Each rotor of a toy quadcopter has a unit that holds motor and propeller shaft and stands on the floor as a leg. In mm from the propeller's axis; x toward the hub, z from the floor.

- Motor can 7 x 16 at x 6.2, front at z 23.5, leads at its lower end. It needs cooling and must come out upward.
- Two bushes, 3 outside and 2 long, from z 16.1 and z 21.35. A 3.2 clip sits under the lower one.
- A 9.5 gear turns above z 24.1.
- Bolts under the frame at z 22.5, with 1.4 screws at 9.2 radius, ±120°, and at (17.5, 1). The frame's pod is 12.4 wide inside.
- Two 0.7 leads rise into the frame's hollow arm, 3.4 wide. It is open below as far as x 37.45, where the lower shell's plate begins.
- A rubber foot plugs into a 3 hole in a 1 thick floor at z 3.
- Loads: 1.1 N between gears; a 0.67 J landing on one leg.
- 800,000 a year.

Gear centres and a hard landing meet in this piece. One polypropylene moulding keeps both axes in the same tool, and it bends on landing.

The motor's tube runs down to form the leg. Its seat is 6.8 mm across, so it grips the 7 mm can, on a short split ring at the bottom and three ribs above. The rib beside the bearing cannot give, so the slotted wall opposite takes the squeeze. I set the seat 0.09 mm toward the gear, and the pressed-in can ends at 6.2 mm.

Both bushes press into one boss, in 2.92 mm seats with 5.25 mm between their middles.

Two slots, 1 mm wide at their lower ends, cool the can. A third, 1.6 mm wide there, takes the leads to a duct that opens into the arm. Blades on the mould's core form all three, on faces leaning 3 degrees, so there are no slides.

Three pegs centre the holder in the pod before the screws go in. A strip closes the outer part of the arm's channel.

CAD program (build123d, mm):

```python
"""Motor holder. On the propeller's axis; +x points to the hub."""

import math
from build123d import *

WALL = 1.0
THIN = 0.8  # walls of the duct and of the frame's arm, and the strip that closes the arm
DRAFT = 1.5
FINE_DRAFT = 0.75  # deep walls and bores
SHUT_OFF = 3  # where steel shuts on steel
ROOT = 0.3  # radius of hidden inside corners
GAP = 0.15  # between mouldings that nest
SCREW_HOLE = 1.6
BOSS = 3.4
TUBE_BOTTOM = 3
POD_BOTTOM = 19
SEAM = 22.5  # underside of the frame
RING_IN = 36.5
SPOKE_W = 5
SPOKE_ANGLE = 120
POD_R, TUBE_R = 7.2, 4.9
EAR_R, EAR_W, EAR_T = 9.2, 3.8, 1.6  # two of the motor holder's screws, under the outer spokes
ARM_SCREW = (17.5, 1)  # its third, under the arm, set aside so that the leads pass
MODULE = 0.3
PINION_TEETH = 11
GEAR_TEETH = 30
MESH_PLAY = 0.05
CENTRES = MODULE * (PINION_TEETH + GEAR_TEETH) / 2 + MESH_PLAY
GEAR_Z = 24.1
SHAFT_D = 1.5
SHAFT_COLLAR_H = 0.6
CLIP_D = 3.2
BUSH_D = 3
BUSH_L = 2
BUSH_PROUD = 0.3
END_FLOAT = 0.15
GRIP = 0.08
MOTOR_GRIP = 0.2  # on three ribs of the slotted tube
SEAT_SHIFT = 0.09  # toward the gear: the rib on the bearing boss can't give, so the slotted wall takes the whole grip
MOTOR_D = 7
MOTOR_L = 16
MOTOR_Z = 23.5  # its front face
TUBE_ROUND, SEAT_L, RIB_ARC = 1.6, 2.2, 12
BEARING_R, BEARING_BOTTOM = 2.3, 16.4
BEARING_TOP = GEAR_Z - SHAFT_COLLAR_H - END_FLOAT - BUSH_PROUD
VENT_W, VENT_Z, VENT_ANGLE = 1.0, 10.2, 145
DUCT_END, DUCT_W, DUCT_Z, DUCT_CORNER, DUCT_ROUND = 13.9, 4.2, 15.3, 1.1, 0.9
LEAD_SLOT, LEAD_SLOT_Z = 1.6, 4.8
PEG_H, PEG_ANGLES = 1.3, (85, 180, 275)
FOOT_STEM = 3
EARS = [(EAR_R * math.cos(math.radians(a)), EAR_R * math.sin(math.radians(a))) for a in (SPOKE_ANGLE, -SPOKE_ANGLE)]
HOLDER_SCREWS = [*EARS, ARM_SCREW]
ON_FLOOR = (Align.CENTER, Align.CENTER, Align.MIN)
HANGING = (Align.CENTER, Align.CENTER, Align.MAX)


def up(z):
    return Plane.XY.offset(z)


def down(z):
    return Plane((0, 0, z), x_dir=(1, 0, 0), z_dir=(0, 0, -1))


def lean(height, draft=DRAFT):
    """How far a drafted wall leans over that height."""
    return height * math.tan(math.radians(draft))


def strip(x0, x1, width):
    """A rectangle along x."""
    with BuildSketch() as sketch:
        with Locations(((x0 + x1) / 2, 0)):
            Rectangle(x1 - x0, width)
    return sketch.sketch


def egg(inset=0.0):
    """The pod's plan: a circle round the gear and one round the motor, joined by tangents."""
    big, small = POD_R - inset, TUBE_R - inset
    c = (big - small) / CENTRES
    s = math.sqrt(1 - c * c)
    with BuildSketch() as sketch:
        with BuildLine():
            a = ThreePointArc((big * c, big * s), (-big, 0), (big * c, -big * s))
            b = ThreePointArc((CENTRES + small * c, -small * s), (CENTRES + small, 0), (CENTRES + small * c, small * s))
            Line(a @ 1, b @ 0)
            Line(b @ 1, a @ 0)
        make_face()
    return sketch.sketch


def core(sketch, height, draft=DRAFT, radius=ROOT):
    """A drafted core with rounded edges at its end."""
    with BuildPart() as part:
        extrude(sketch, amount=height, taper=draft)
        fillet(part.edges().group_by(Axis((0, 0, 0), sketch.face().normal_at()))[-1], radius)
    return part.part


def holder_skin():
    """The motor holder below the seam, before the core opens it from above."""
    tube, way_up = TUBE_R - 0.1, CLIP_D / 2 + 0.2
    with BuildSketch(down(SEAM)) as duct:
        add(strip(CENTRES + MOTOR_D / 4, DUCT_END, DUCT_W))
        fillet(duct.vertices(), DUCT_CORNER)
    with BuildPart() as skin:
        with Locations((CENTRES, 0, TUBE_BOTTOM)):
            Cone(tube - lean(POD_BOTTOM - TUBE_BOTTOM, FINE_DRAFT), tube, POD_BOTTOM - TUBE_BOTTOM, align=ON_FLOOR)
        fillet(skin.edges().group_by(Axis.Z)[0], TUBE_ROUND)
        extrude(down(SEAM) * egg(), amount=SEAM - POD_BOTTOM, taper=FINE_DRAFT)
        with Locations((0, 0, BEARING_BOTTOM)):
            Cone(BEARING_R - 0.1, BEARING_R, POD_BOTTOM - BEARING_BOTTOM, align=ON_FLOOR)
        add(core(duct.sketch, SEAM - DUCT_Z, FINE_DRAFT, DUCT_ROUND))
        for angle in (SPOKE_ANGLE, -SPOKE_ANGLE):
            with BuildSketch(down(SEAM)):
                add(Rot(Z=angle) * strip(POD_R - WALL, EAR_R, EAR_W))
                with PolarLocations(EAR_R, 1, angle):
                    Circle(EAR_W / 2)
            extrude(amount=EAR_T, taper=FINE_DRAFT)
        extrude(down(SEAM) * strip(DUCT_END - 1.5 * THIN, ARM_SCREW[0] + BOSS, SPOKE_W), amount=EAR_T, taper=FINE_DRAFT)
        # Seat of the lower bush, with its lead-in, its way up along the tube and room for the shaft's clip
        with Locations((0, 0, TUBE_BOTTOM)):
            Cone(way_up + 0.12, way_up, BEARING_BOTTOM - TUBE_BOTTOM, align=ON_FLOOR, mode=Mode.SUBTRACT)
        with Locations((0, 0, BEARING_BOTTOM)):
            Cylinder((BUSH_D - GRIP) / 2, BUSH_L - BUSH_PROUD, align=ON_FLOOR, mode=Mode.SUBTRACT)
            Cone(BUSH_D / 2 + 0.1, (BUSH_D - GRIP) / 2, 0.3, align=ON_FLOOR, mode=Mode.SUBTRACT)
    return skin.part


def wall_slot(width, bottom, top):
    """A slot with a round end, down the wall of the motor tube on its +x side. Below top it lies open and the mould shuts along it,
    so there its sides lean, and so does the back of the blade that forms it"""
    r, slant = width / 2, math.radians(SHUT_OFF)
    half, spring = r * math.cos(slant), bottom + r - r * math.sin(slant)
    knee, fine = half + lean(top - spring, SHUT_OFF), lean(SEAM - top, FINE_DRAFT)
    toe = TUBE_R - 0.05 - lean(POD_BOTTOM - bottom, FINE_DRAFT)
    back = toe + lean(top - bottom, SHUT_OFF)
    with BuildPart() as slot:
        with BuildSketch(Plane.YZ):
            with BuildLine():
                Polyline((-half, spring), (-knee, top), (-knee - fine, SEAM), (knee + fine, SEAM), (knee, top), (half, spring))
                ThreePointArc((half, spring), (0, bottom), (-half, spring))
            make_face()
        extrude(amount=TUBE_R + WALL)
        with BuildSketch(Plane.XZ):
            Polygon((toe, bottom), (TUBE_R + WALL, bottom), (TUBE_R + WALL, SEAM), (back + fine, SEAM), (back, top), align=None)
        extrude(amount=TUBE_R, both=True, mode=Mode.SUBTRACT)
    return slot.part


def tube_slots():
    """Two cooling slots up to the pod, and the slot for the leads up to the duct."""
    with BuildPart() as slots:
        with Locations((CENTRES, 0)):
            with PolarLocations(0, 2, VENT_ANGLE, 4 * (180 - VENT_ANGLE)):
                add(wall_slot(VENT_W, VENT_Z, POD_BOTTOM))
            add(wall_slot(LEAD_SLOT, LEAD_SLOT_Z, DUCT_Z))
    return slots.part


floor, ledge, seat = POD_BOTTOM + WALL, MOTOR_Z - MOTOR_L, (MOTOR_D - MOTOR_GRIP) / 2
mouth = MOTOR_D / 2 + lean(SEAM - ledge - SEAT_L, 0.55)
with BuildPart() as relief:  # the drafted wall between two ribs
    with BuildSketch(Plane.XZ.rotated((0, 0, RIB_ARC / 2))):
        Polygon((seat - 0.3, ledge + SEAT_L), (MOTOR_D / 2, ledge + SEAT_L), (mouth, SEAM), (seat - 0.3, SEAM), align=None)
    revolve(axis=Axis.Z, revolution_arc=120 - RIB_ARC)
with BuildPart() as holder:
    add(holder_skin())
    # Cup under the gear, with the bearing boss and three pegs that pilot it in the frame's pod
    add(core(down(SEAM) * egg(WALL), SEAM - floor, FINE_DRAFT), mode=Mode.SUBTRACT)
    with Locations((CENTRES, 0, floor)):
        Cone(TUBE_R - 0.25, TUBE_R - 0.35, SEAM - floor, align=ON_FLOOR)
    with Locations((0, 0, floor)):
        Cone(BEARING_R, BEARING_R - 0.1, BEARING_TOP - floor, align=ON_FLOOR)
    for angle in PEG_ANGLES:
        extrude(up(floor) * Rot(Z=angle) * strip(POD_R - 2.2 * WALL, POD_R - WALL / 2, 1.2 * WALL), amount=SEAM - floor, taper=DRAFT)
        extrude(up(SEAM) * Rot(Z=angle) * strip(POD_R - 2.1 * WALL, POD_R - WALL - 0.05, WALL), amount=PEG_H, taper=8)
    # The foot's hole and room for the leads
    with BuildSketch(Plane.XZ.shift_origin((CENTRES, 0, 0))):
        Polygon((0, TUBE_BOTTOM), (FOOT_STEM / 2, TUBE_BOTTOM), (FOOT_STEM / 2, TUBE_BOTTOM + WALL), (seat - 0.5, TUBE_BOTTOM + WALL), (seat - 0.4, ledge),
                (0, ledge), align=None)
    revolve(axis=Axis((CENTRES, 0, 0), (0, 0, 1)), mode=Mode.SUBTRACT)
    # Motor seat: a ledge, a straight grip and a lead-in, set off so that the can stands on the gears' centres once it is pressed in
    with BuildSketch(Plane.XZ.shift_origin((CENTRES - SEAT_SHIFT, 0, 0))):
        Polygon((0, ledge), (seat, ledge), (seat, SEAM - 0.8), (seat + 0.35, SEAM), (0, SEAM), align=None)
    revolve(axis=Axis((CENTRES - SEAT_SHIFT, 0, 0), (0, 0, 1)), mode=Mode.SUBTRACT)
    # Reliefs that leave three ribs to hold the can upright, two cooling slots, and the slot and duct for the leads
    with Locations((CENTRES, 0)):
        with PolarLocations(0, 3, 60):
            add(relief.part, mode=Mode.SUBTRACT)
    add(tube_slots(), mode=Mode.SUBTRACT)
    add(core(down(SEAM) * strip(CENTRES, DUCT_END - THIN, DUCT_W - 2 * THIN), SEAM - DUCT_Z - THIN, FINE_DRAFT), mode=Mode.SUBTRACT)
    # Strip that closes the arm's channel
    extrude(up(SEAM) * strip(ARM_SCREW[0] + BOSS / 2, RING_IN + THIN - GAP, SPOKE_W - 2 * THIN - GAP), amount=THIN, taper=DRAFT)
    # Seat of the upper bush, the shaft's way and the screw holes
    with Locations((0, 0, BEARING_TOP)):
        Cylinder((BUSH_D - GRIP) / 2, BUSH_L - BUSH_PROUD, align=HANGING, mode=Mode.SUBTRACT)
        Cone((BUSH_D - GRIP) / 2, BUSH_D / 2 + 0.1, 0.3, align=HANGING, mode=Mode.SUBTRACT)
        Cone(SHAFT_D / 2 + 0.3, SHAFT_D / 2 + 0.45, BEARING_TOP - BEARING_BOTTOM, align=HANGING, mode=Mode.SUBTRACT)
    with Locations(*[(x, y, SEAM) for x, y in HOLDER_SCREWS]):
        Hole(SCREW_HOLE / 2, EAR_T)

result = holder.part
```
